- Turning part of a small hand valve that shuts the air to one finger of a therapy glove: a quarter turn by weak fingers, with the state visible.
- Datum: where tube axis y crosses turning axis z; z points to the user. Millimetres.
- Body: 11 diameter. Conical seat, 5° a side, 6.4 across at z 0, from z −4.7 to 5. Air bores of 2.2 enter along y.
- Stops on the body: z 5 to 8, radius 4.2 to 5.4, at 105 to 165° and 285 to 345° from x.
- Spring: 6.0 inside, between z −4.7 and −9, pulls the plug into its seat through a 7 mm washer and a 2.2 × 6.5 screw from below.
- Allow for the plug seating 1.2 higher or deeper.
- Air: up to 120 kPa, or 65 kPa suction. Greased seat.
- 100,000 a year.

Acetal slides well in a plastic seat and moulds accurately. The plug follows the 5° cone, so 1.2 mm of height takes up 0.2 mm in diameter, from tolerance or wear.

The port must stay open at either height, so it is a slot, 2.2 mm wide and 3.2 mm high. With the plug 1.2 mm off, 1.5 mm of the bore's height is still clear.

Two 30° lugs run between the 60° stops, which leaves exactly 90° of turn. The 20 mm wing lies along the tube when the valve is open and across it when shut.

A tapered pocket from the top keeps the thick upper end from sinking. It stops 1 mm above the slot, and the screw's 1.8 mm pilot stops 0.8 mm below it, so neither leaks. The mould parts under the wing, and one slide cores the slot.

The part in CadQuery (millimetres):

```python
"""Valve plug."""

import math
import cadquery as cq

DRAFT = 1
PASSAGE = 2.2
VALVE_D = 11
VALVE_TOP = 5
VALVE_BOTTOM = -9
PLUG_D, PLUG_TAPER, PLUG_SET = 6.4, 5, 1.2  # the plug, in silicone grease, may seat PLUG_SET deeper or higher, which takes up 0.2 in diameter
PLUG_PORT_H = 3.2  # its port is a slot, open at either height
WING_L, WING_T, WING_H, STOP_H, LUG = 20, 3.5, 4, 3, 30
HUB_Z = VALVE_TOP + STOP_H + PLUG_SET
SMALL_PILOT = 1.8


def cone(z, direction, diameter, length, taper):
    return cq.Solid.makeCone(
        diameter / 2,
        diameter / 2 - length * math.tan(math.radians(taper)),
        length,
        cq.Vector(0, 0, z),
        cq.Vector(0, 0, direction),
    )


def plug_d(z):
    return PLUG_D + 2 * z * math.tan(math.radians(PLUG_TAPER))


def sector(inner, outer, start, end, z, height):
    """Part of a ring, between two angles from x."""
    return (
        cq.Workplane("XZ")
        .moveTo(inner, z)
        .rect(outer - inner, height, centered=False)
        .revolve(end - start, (0, 0, 0), (0, 1, 0))
        .rotate((0, 0, 0), (0, 0, 1), start)
    )


def plug_port():
    return cq.Workplane("XZ").slot2D(PLUG_PORT_H, PASSAGE, 90).extrude(PLUG_D, both=True)


wing_x = WING_T / 2
wing_y = (WING_L - WING_T) / 2
root_y = math.sqrt((VALVE_D / 2) ** 2 - wing_x**2)  # where the wing leaves the round hub

plug = (
    cq.Workplane("XY", origin=(0, 0, HUB_Z))
    .moveTo(wing_x, -root_y)
    .threePointArc((VALVE_D / 2, 0), (wing_x, root_y))
    .lineTo(wing_x, wing_y)
    .threePointArc((0, WING_L / 2), (-wing_x, wing_y))
    .lineTo(-wing_x, root_y)
    .threePointArc((-VALVE_D / 2, 0), (-wing_x, -root_y))
    .lineTo(-wing_x, -wing_y)
    .threePointArc((0, -WING_L / 2), (wing_x, -wing_y))
    .close()
    .extrude(WING_H, taper=DRAFT)
    .faces(">Z")
    .edges()
    .fillet(0.6)
    .union(cone(HUB_Z, -1, plug_d(HUB_Z), HUB_Z - VALVE_BOTTOM, PLUG_TAPER))
)
for at in (0, 180):
    plug = plug.union(
        sector(PLUG_D / 2 - 0.5, VALVE_D / 2 - 0.1, at - LUG / 2, at + LUG / 2, VALVE_TOP + PLUG_SET, STOP_H)
    )
plug = (
    plug.cut(cone(HUB_Z + WING_H, -1, 4.8, HUB_Z + WING_H - 2.6, 4))
    .cut(plug_port())
    .cut(cone(VALVE_BOTTOM, 1, SMALL_PILOT, 6.6, 0.5))
)

result = plug
```
